A magnet in a steel knob snaps onto a glass writing board many times a day. Its foot needs a soft face that does not slide.

- The foot is flat to 14.4 mm across. The magnet, 12.7 mm across, lies flush in its middle, with a 0.1 mm ring of glue round it. Cover both.
- From this part's outer face to the steel behind the glass there are 4.7 mm of glass, paint and paper. The magnet itself must be no more than 5.5 mm from that steel.
- At that distance it pulls with about 5 N. Friction must then carry 0.5 N of knob and paper.
- It must stay on the foot when the knob is twisted or tilted off.
- It must not scratch or mark the glass, and it meets alcohol cleaner.
- 40,000 a year.

The distance limit leaves 5.5 − 4.7 = 0.8 mm for the pad, and every tenth saved is pull gained. I use 0.5 mm, thin enough for the magnet and still a cushion between metal and glass.

EPDM rubber stands alcohol and is soft on glass. The load needs a friction of only 0.5/5 = 0.1 at the pad.

It comes as self-adhesive sheet, so a steel-rule die cuts plain discs and the bench only peels and sticks them.

At 14 mm across, the disc covers magnet and glue ring with over half a millimetre to spare. It also ends 0.2 mm inside the foot's flat, so no edge hangs over the chamfer to be peeled up.

The part in CadQuery (millimetres):

```python
"""Magnet pad."""

import cadquery as cq

PAD_D, PAD_T = 14, 0.5

result = cq.Workplane("XY").circle(PAD_D / 2).extrude(PAD_T)
```
